An actuator stops when this part lifts the roller of a microswitch. It sits on a 7.97 mm brass sleeve that turns 0.48° for each millimetre of stroke, and must lock at any angle with a small screwdriver or key. The roller is 4.8 mm across on an arm 3.2 mm wide. Its centre rests 13.2 mm from the sleeve's axis, trips the switch at 14.4 and may go no further than 15.8. A twin sits 7 mm along the sleeve. A fitter may turn either one right past its roller. Two per actuator make 8,000 a year.

The roller's limits fix the radii. The round part is 10.5 mm, which leaves the resting roller 0.3 mm clear. The lobe is 13 mm, so it lifts the roller's centre to 15.4, past the trip point and short of the arm's limit.

A steep ramp trips more exactly but jams the roller. I use straight ramps that meet it at 40° at the trip point, which gives 0.1 mm of lift per millimetre of stroke. Both sides are the same, so the lobe can pass in either direction, and its corners are rounded by 0.5 mm.

The profile is constant through the 6 mm width, which suits pressing and sintering at 8,000 a year. The 8 mm bore is reamed, and an M3 hole is tapped opposite the lobe. It has 6.5 mm of metal there.

CAD program (OpenSCAD, mm):

```openscad
// Cam.

$fn = 96;

DRUM_D = 8;
CAM_R = 10.5;
CAM_W = 6;
LOBE_R = 13;
// half the lobe's top; the ramp lifts the roller 0.1 for each mm of stroke
DWELL_ANGLE = 8;
RAMP_ANGLE = 40;
CAM_SCREW = [3, 0.5];
ROLLER_R = 2.4;
TRIP_R = 14.4;
RAMP_R = TRIP_R * cos(RAMP_ANGLE) - ROLLER_R;  // the circle that the straight ramp is tangent to
RAMP_NORMAL = DWELL_ANGLE + acos(RAMP_R / LOBE_R);
FILLET_R = 0.5;
eps = 0.01;

function polar(radius, angle, centre = [0, 0]) =
    centre + radius * [cos(angle), sin(angle)];

// Points along an arc, without its end point.
function arc(radius, start, end, centre = [0, 0]) =
    let (steps = ceil($fn * abs(end - start) / 360))
    [for (i = [0 : steps - 1]) polar(radius, start + (end - start) * i / steps, centre)];

// A hole square to the axis, from radius start in to radius end.
module cross_drill(d, z, angle, start, end) {
    rotate([0, 0, angle])
        translate([end, 0, z])
            rotate([0, 90, 0])
                cylinder(d = d, h = start - end);
}

// The lobe points along +x.
module cam_outline() {
    // directions of the fillet centres at the lobe's tip and the ramp's foot
    tip = RAMP_NORMAL - acos((RAMP_R - FILLET_R) / (LOBE_R - FILLET_R));
    foot = RAMP_NORMAL - acos((RAMP_R + FILLET_R) / (CAM_R + FILLET_R));

    half = concat(
        arc(LOBE_R, 0, tip),
        arc(FILLET_R, tip, RAMP_NORMAL, polar(LOBE_R - FILLET_R, tip)),
        [polar(FILLET_R, RAMP_NORMAL, polar(LOBE_R - FILLET_R, tip))],
        arc(FILLET_R, RAMP_NORMAL + 180, foot + 180, polar(CAM_R + FILLET_R, foot)),
        arc(CAM_R, foot, 180),
        [[-CAM_R, 0]]
    );
    polygon(concat(
        half,
        [for (i = [len(half) - 2 : -1 : 1]) [half[i][0], -half[i][1]]]
    ));
}

difference() {
    linear_extrude(CAM_W) cam_outline();
    translate([0, 0, -eps]) cylinder(d = DRUM_D, h = CAM_W + 2 * eps);
    cross_drill(CAM_SCREW[0], CAM_W / 2, 180, CAM_R + 1, 0);
}
```
